Six equal spacers on a 300 mm circle carry the upper body of a hospital robot, about 36 kg, and hold a sheet deck and the plate above it 87.6 mm apart, face to face. An M8 stud reaches 13 mm up into each from the deck, and an M8 screw comes 14 mm down through the upper plate. Tipping adds up to 82 N m across the circle, so the worst spacer sees about 240 N along its length. They stand indoors behind covers; 1,200 are needed a year.

At 240 N strength is no issue: round the M8 thread there is about 235 mm² of metal, so the stress is near 1 MPa. What matters is six equal lengths and square ends, because they set the upper plate level.

I turn them from 19.05 mm aluminium bar and leave the outside as drawn. Each piece then needs only facing, a 0.5 mm chamfer and a thread at each end. The diameter leaves 5.5 mm of wall round the thread and a broad seat on the sheet deck.

Both threads are M8 and 18 mm deep, which takes the 13 mm of stud and 14 mm of screw with room at the bottom. The ends are alike, so a spacer can't be fitted upside down.

CAD program (OpenSCAD, mm):

```openscad
// Upper pillar.

$fn = 96;

SHEET_T = 3.04;
PLATE_T = 6.35;
PITCH = 1.25;  // M8
SLOT_Z1 = 271;
PILLAR_D = 19.05;
MID_TOP = SLOT_Z1 + SHEET_T;
FRAME_Z0 = 368;

// A tapped hole going up from the origin, with a drilled tip.
module tap(size, depth, lead = 1.5) {
    r = round((size - PITCH + 0.01) * 10) / 20;
    drill_depth = depth + 3 * PITCH;
    tip = drill_depth + r / tan(59);
    rotate_extrude()
        polygon([
            [0, -lead], [size / 2, -lead], [size / 2, depth],
            [r, depth], [r, drill_depth], [0, tip]
        ]);
}

// A turned spacer, tapped at both ends.
module round_post(d, length, size, depth, edge = 0.5) {
    difference() {
        rotate_extrude()
            polygon([
                [0, 0], [d / 2 - edge, 0], [d / 2, edge],
                [d / 2, length - edge], [d / 2 - edge, length], [0, length]
            ]);
        tap(size, depth);
        translate([0, 0, length])
            mirror([0, 0, 1])
                tap(size, depth);
    }
}

round_post(PILLAR_D, FRAME_Z0 - PLATE_T - MID_TOP, 8, 18);
```
